Rear half of the housing for a 10.1 inch touch computer on a delivery robot, 120 a year.

Datum: the middle of the housing's front face; depths run backward.

- Front half: 247 × 197 mm, corners of 13 mm. It meets this part at depth 4 mm with a 242.5 × 192.5 mm lip. It has screw bosses at ±108 mm across, 85 mm up, ending at depth 17 mm, and screw blocks inside the bottom edge at ±80 mm, depth 11 mm.
- Touch panel: 229 × 150 mm, centred 6 mm low, back at depth 8.8 mm. Its electronics, 150 × 100 mm, reach depth 15.8 mm and give off 9 W. The panel's corners need soft support from behind.
- Mount: flat, at depth 22 mm, M4 threads on a 75 mm square centred 40 mm low. The lead arrives in its middle.
- A guest may push with 50 N at the top edge.

The housing needs bosses, props and vents in a thin tray, and only 120 are made a year, so it is sintered in PA12 and painted.

The side walls are 2 mm thick, which leaves the front half's lip 0.25 mm a side. The back wall is 3 mm because it carries the screen: 50 N at the top edge, 101 mm above the upper mounting holes, makes about 14 MPa there if it spreads over the wall's full width. It still clears the electronics by 3.2 mm.

Four 12 mm props rise behind the panel's corners to depth 10.8 mm. That leaves 2 mm for foam pads, which press the panel forward without hard contact.

Two screws enter from behind, with their heads sunk in 6.4 mm recesses, and two from below, so the front face has no screws. A 44 mm hole in the middle of the mounting square passes the lead and its plug. Thirteen 3 × 22 mm slots near the top let warm air out.

The model, in CadQuery:

```python
"""Screen back."""

import cadquery as cq

CLEAR = {2: 2.4, 2.2: 2.5, 2.5: 2.9, 2.9: 3.3, 3: 3.4, 4: 4.5, 4.2: 4.6, 5: 5.5, 6: 6.6}
PAD_SQUEEZED = 2
SCREEN_W, SCREEN_H, SCREEN_T, SCREEN_R, SCREEN_WALL, BEZEL_T = 247, 197, 22, 13, 2, 4
SCREEN_FLOOR = 3
ACTIVE_DROP = 6
TOUCH_PANEL = (229, 150, 6)
GASKET_SQUEEZED = 0.8
FOAM_PAD_D = 12
TOUCH_FRONT = -SCREEN_WALL - GASKET_SQUEEZED
TOUCH_BACK = TOUCH_FRONT - TOUCH_PANEL[2]
VESA = 75
MOUNT_DROP = 40


def four(x, y):
    return [(x, y), (-x, y), (-x, -y), (x, -y)]


SIDES, AXIS = (1, -1), [(0, 0)]
BACK_SCREWS = [(s * 108, 85) for s in SIDES]
EDGE_SCREWS = [(s * 80, 0) for s in SIDES]


def along_z(d, points, z0, z1):
    return cq.Workplane("XY", origin=(0, 0, z0)).pushPoints(points).circle(d / 2).extrude(z1 - z0)


def rounded(w, h, r, z0, z1):
    """A block with rounded upright edges between two heights."""
    return (
        cq.Workplane("XY", origin=(0, 0, z0))
        .box(w, h, z1 - z0, centered=(True, True, False))
        .edges("|Z")
        .fillet(r)
    )


VESA_HOLES = [(x, y - MOUNT_DROP) for x, y in four(VESA / 2, VESA / 2)]
SCREEN_PROPS = [(x, y - ACTIVE_DROP) for x, y in four(107, 67)]

room = (
    rounded(SCREEN_W - 2 * SCREEN_WALL, SCREEN_H - 2 * SCREEN_WALL, SCREEN_R - SCREEN_WALL, SCREEN_FLOOR - SCREEN_T, 0)
    .faces("<Z")
    .edges()
    .fillet(3)
)

vents = (
    cq.Workplane("XY", origin=(0, 0, -SCREEN_T))
    .pushPoints([(8 * k, 70) for k in range(-6, 7)])
    .slot2D(22, 3, 90)
    .extrude(SCREEN_T - 10)
)

edge_holes = (
    cq.Workplane("XZ", origin=(0, -SCREEN_H / 2, -11))
    .pushPoints(EDGE_SCREWS)
    .circle(CLEAR[2.9] / 2)
    .extrude(-3)
)

part = (
    rounded(SCREEN_W, SCREEN_H, SCREEN_R, -SCREEN_T, -BEZEL_T)
    .faces("<Z")
    .edges()
    .fillet(5)
    .cut(room)
    .union(along_z(FOAM_PAD_D, SCREEN_PROPS, 1 - SCREEN_T, TOUCH_BACK - PAD_SQUEEZED))  # props for the pads behind the panel's corners
    .union(along_z(10, BACK_SCREWS, 1 - SCREEN_T, 5 - SCREEN_T))
    .cut(along_z(6.4, BACK_SCREWS, -1 - SCREEN_T, 3 - SCREEN_T))
    .cut(along_z(CLEAR[2.9], BACK_SCREWS, 3 - SCREEN_T, 6 - SCREEN_T))
    .cut(edge_holes)
    .cut(along_z(CLEAR[4], VESA_HOLES, -SCREEN_T, -10))
    .cut(along_z(44, [(0, -MOUNT_DROP)], -SCREEN_T, -10))
    .cut(vents)
)

result = part
```
